A pair of links ties each lifting crank of a pallet truck to its chassis, one link on each side of the crank.

1. Pin centres: 150 mm apart.
2. At both ends the pins are 15.95 mm, with a tight seat of 16.05 mm over the first 5.5 mm under the head. The pin must not turn in the link that lies under its head; it turns in the crank and in the chassis lug.
3. Crank and lug are 19 mm thick and lie between the two links.
4. Load: 9 kN a pair, in compression, at every lift.
5. Any link must fit any of the four places.
6. Indoors, without upkeep. Four a truck, 1,200 a year.

Each link is a short strut with 4.5 kN on it. I cut it from 6.35 mm S355 with a laser and ream both eyes in one jig, since the pair must have equal centres to share the load.

Thickness follows from the pin: 6.35 mm takes the whole 5.5 mm tight seat, so the pin is gripped in the link and turns only in the bushes. Pressure in the eye is 4,500 / (16 × 6.35) = 44 MPa. Buckling is far off, at about 70 kN for a strip 36 mm wide and 150 long.

The outline is two rounds of 18 mm radius joined by straight sides, which leaves 10 mm of metal round each hole. Both eyes are plain 16 mm bores. The interference is on the pin, so the link has no hand and no right way round. It is tumbled and zinc plated.

CAD program (CadQuery, mm):

```python
"""Link."""

import cadquery as cq

T6 = 6.35
LINK_L = 150
LINK_T = T6

link = (
    cq.Workplane("XY")
    .center(LINK_L / 2, 0)
    .slot2D(LINK_L + 2 * 18, 2 * 18)
    .extrude(LINK_T)
)

# Through holes along z.
link = link.cut(
    cq.Workplane("XY")
    .pushPoints([(0, 0), (LINK_L, 0)])
    .circle(16 / 2)
    .extrude(LINK_T)
)

result = link
```
